Datum: the axis of a vertical lift actuator; "ahead" is towards the patient.
- The part carries a patient lift's carriage on two springs, one each side of the actuator.
- Carriage plate: its back face is 66 mm ahead, 16 mm thick, with four M8 clearance holes in one level row at ±26 and ±52 mm.
- Spring sleeves: two, 24 mm outside, pressed in at ±44 mm beside the axis.
- Actuator: up to 41 mm in diameter. The part slides along it and must be fitted from the front with the actuator already standing.
- A gas spring of 22 mm diameter passes through, 46 mm ahead.
- A cable sensor sits on top with two M4 screws, 39 mm to the left, 22 and 58 mm ahead.
- Load: 1.5 kN from the carriage to the sleeves. Dry, enclosed.
- 100 a year.

Because the actuator is already in place, the part has to be a fork, open at the back. I mill it from 25 mm 6061 plate, 124 mm wide and 84 mm deep, with a 46 mm slot that leaves 2.5 mm each side of the actuator.

Strength doesn't set the 25 mm. At the gas spring's hole the load gives 1.5 kN x 46 mm = 69 N m on about 10,000 mm³, some 7 MPa. The thickness gives the sleeves a long seat and puts the row of M8 threads 12.5 mm from either edge. There the 99 N m at the carriage face pulls each screw with about 2 kN. The threads are 26 mm deep, for M8 in aluminium.

The sleeve bores have 0.5 mm lead-ins for pressing, with 9 mm of metal to the slot and 6 mm outside. The gas spring gets a 25 mm hole. Both M4 threads are blind, and lie midway between the lines of two M8 holes. The fork's tips are rounded at 15 mm.

CAD program (build123d, mm):

```python
"""Lift fork. Reaches back from the carriage round the actuator, and rests on the two springs through its sleeves.
The origin is on the actuator's axis, at the fork's underside; X runs to the left, Y backwards (ahead is -Y) and Z up."""

from build123d import *

PITCH = {3: 0.5, 4: 0.7, 5: 0.8, 6: 1, 8: 1.25, 10: 1.5, 12: 1.75, 16: 2}
TAP_DRILL = {3: 2.5, 4: 3.3, 5: 4.2, 6: 5, 8: 6.8, 10: 8.5, 12: 10.2, 16: 14}
LEAD_IN = 0.5
COLUMN_Y = 640
POST = 60
POST_FRONT = COLUMN_Y - POST / 2
BLOCK_H = 30
STRIP_T = 6
FORK_T = 25
FORK_GAP = 46
FORK_BOLTS = (-52, -26, 26, 52)
YOKE_FRONT = 41
TIE_X = 44
TIE_BUSH_D = 18
SLEEVE_D = 24
GAS_TUBE = 22
GAS_EYE_T = 10
GAS_AHEAD = YOKE_FRONT + GAS_EYE_T / 2
FLOAT_SENSOR = (32, 24, 38)
FLOAT_SENSOR_AT = (39, -40)
EAR = 12
CARRIAGE_Y = POST_FRONT - STRIP_T - BLOCK_H  # its back
FORK_REACH = COLUMN_Y - CARRIAGE_Y
DOWN = (Align.CENTER, Align.CENTER, Align.MAX)


def facing(way, *points):
    """Places at these points whose Z looks that way."""
    return [Plane(p, z_dir=way).location for p in points]


def half_section(outside, inside=None):
    """Section of a turned piece from its outer and inner contours, each as (diameter, z) with z rising."""
    inside = inside or [(0, outside[0][1]), (0, outside[-1][1])]
    points = [(d / 2, 0, z) for d, z in [*outside, *inside[::-1]]]
    return Face(Wire.make_polygon([p for p, q in zip(points, points[1:] + points[:1]) if p != q]))


def drilled(d, depth):
    """A blind hole with its drill point, at the current locations."""
    add(Solid.revolve(half_section([(0, -depth - 0.18 * d), (d, -depth), (d, 0)]), 360, Axis.Z), mode=Mode.SUBTRACT)


def tapped(size, depth):
    """A blind thread, drilled 2.5 pitches deeper."""
    drilled(TAP_DRILL[size], depth + 2.5 * PITCH[size])
    sunk(size, depth)


def sunk(d, depth):
    Cylinder(d / 2, depth, align=DOWN, mode=Mode.SUBTRACT)


def bored(d, length):
    """A seat right through, with a lead-in at each end."""
    add(Solid.revolve(half_section([(d + 2 * LEAD_IN, 0), (d, LEAD_IN), (d, length - LEAD_IN), (d + 2 * LEAD_IN, length)]), 360, Axis.Z), mode=Mode.SUBTRACT)


TIE_PLACES = [(-TIE_X, 0), (TIE_X, 0)]
GAS_WAY = GAS_TUBE + 3
FLOAT_SENSOR_SCREWS = [(FLOAT_SENSOR_AT[0], FLOAT_SENSOR_AT[1] + s * (FLOAT_SENSOR[1] + EAR) / 2, FORK_T) for s in (-1, 1)]

with BuildPart() as fork:
    with BuildSketch() as outline:
        with Locations((0, -FORK_REACH)):
            Rectangle(2 * (TIE_X + TIE_BUSH_D), FORK_REACH + TIE_BUSH_D, align=(Align.CENTER, Align.MIN))
        with Locations((0, FORK_GAP / 2)):
            SlotCenterToCenter(FORK_GAP, FORK_GAP, rotation=90, mode=Mode.SUBTRACT)
        fillet(outline.vertices().group_by(Axis.Y)[-1], 15)
    extrude(amount=FORK_T)
    with Locations(*TIE_PLACES):
        bored(SLEEVE_D, FORK_T)
    with Locations((0, -GAS_AHEAD)):
        Hole(GAS_WAY / 2)
    with Locations(*FLOAT_SENSOR_SCREWS):
        tapped(4, 8.5)
    with Locations(*facing((0, -1, 0), *[(x, -FORK_REACH, FORK_T / 2) for x in FORK_BOLTS])):
        tapped(8, 26)

result = fork.part
```
